At the back of a firefighting robot, the thick plate under the water cannon must be tied to the hull's rear wall on each side. Measured from the centre line (x) and the ground (z), the cannon's plate shows a rear edge from z 350 to 370, out to x 186, with M6 threads at z 360 and x 116, 142, 159 and 176. The wall is flush with it, ends 1 mm below it, and has M6 threads at x 136 and 154 and z 196, 222 and 300. Two things stand in the way: a frame arm, whose inner face is at x 170 and whose top is at z 340, and a cable gland 22 mm across at x 90, z 336. With the jet pointing astern, recoil lifts each side of the edge with up to 750 N. It is outdoors and wet; 50 a year.

Both faces are flush, so a flat plate bridges the joint. It is 8 mm thick, laser-cut from 6061-T6, drilled, tumbled and powder-coated. Turned over, the same plate fits the other side.

The outline follows the neighbours. At the top it runs out to x 186 and up to z 370, level with the cannon's plate. Below z 348 it steps in to x 168, which clears the arm's top by 8 mm and its inner face by 2 mm. The inner edge at x 105 passes the gland by about 4 mm.

Four screws hold the upper edge and six the wall. If this plate took the 750 N alone, each upper screw would carry 188 N, which is little for an M6. The 6.6 mm holes take up the tolerance between two parts that are bolted up separately.

The model, in build123d:

```python
"""Corner plate, drawn lying flat: x is measured from the centre line, y is the height above the ground (the brief's z), and z runs through the thickness."""

from build123d import *

CLEAR = {3: 3.4, 4: 4.5, 5: 5.5, 6: 6.6, 8: 9, 10: 11, 16: 18}
HULL_TOP = 340
RIM_T = 10
PLATE_T = 20
PLATE_X = 186
RIM_TOP = HULL_TOP + RIM_T
PLATE_TOP = RIM_TOP + PLATE_T
CORNER_T, CORNER_HOLES = 8, [*((x, 360) for x in (116, 142, 159, 176)), *((x, z) for x in (136, 154) for z in (196, 222, 300))]


def holes(points, d):
    with Locations(*points):
        Circle(d / 2, mode=Mode.SUBTRACT)


def outline(points):
    """A sketch through (x, y), or (x, y, radius) where the corner is rounded."""
    if sum(a[0] * b[1] - b[0] * a[1] for a, b in zip(points, [*points[1:], points[0]])) < 0:
        points = points[::-1]
    with BuildSketch(mode=Mode.PRIVATE) as shape:
        Polygon(*[p[:2] for p in points], align=None)
        for x, y, r in (p for p in points if len(p) == 3):
            fillet(shape.vertices().sort_by_distance((x, y, 0))[0], r)
    return shape.sketch


with BuildPart() as plate:
    with BuildSketch():
        add(outline([(105, 180, 6), (168, 180, 6), (168, 348, 2), (PLATE_X, 348, 2), (PLATE_X, PLATE_TOP, 2), (105, PLATE_TOP, 2)]))
        holes(CORNER_HOLES, CLEAR[6])
    extrude(amount=CORNER_T)

result = plate.part
```
